Between a turned column and the display shelf above it, an oak sideboard in period style needs a square cap to finish the column. The column ends in a shoulder 64 mm across, 12 mm below the shelf's underside, and its 19.9 mm spigot goes on up into the shelf. From the column's axis, the shelf's edge is 54 mm away at the side and 59 in front, but its moulding leaves the underside flat only as far as 34 and 39. The cap passes up to 200 N straight down, indoors. With two columns to each sideboard, the year's need is 120.

This can be the simplest piece in the column: a 72 mm square of oak, 12 mm thick, sawn from planed strip, with one 20 mm hole bored through the middle.

The spigot passes through the hole and ties column, cap and shelf together in one glue-up, so the cap needs no fixing of its own. The load is no concern: 200 N over the column's shoulder, less the hole, is 200 / 2,900 mm², or 0.07 MPa.

The width is for looks. It stands 4 mm outside the round shoulder, enough to read as a square cap, and stays 18 mm inside the shelf's nearest edge. At the side it passes the flat of the underside by 2 mm, beneath the moulding. The edges are left plain, so it needs no moulding cutter.

The model, in CadQuery:

```python
"""Column cap."""

import cadquery as cq

SPIGOT_D = 20
CAP_W = 72
CAP_H = 12

result = (
    cq.Workplane("XY")
    .box(CAP_W, CAP_W, CAP_H, centered=(True, True, False))
    .faces(">Z")
    .workplane()
    .hole(SPIGOT_D)
)
```
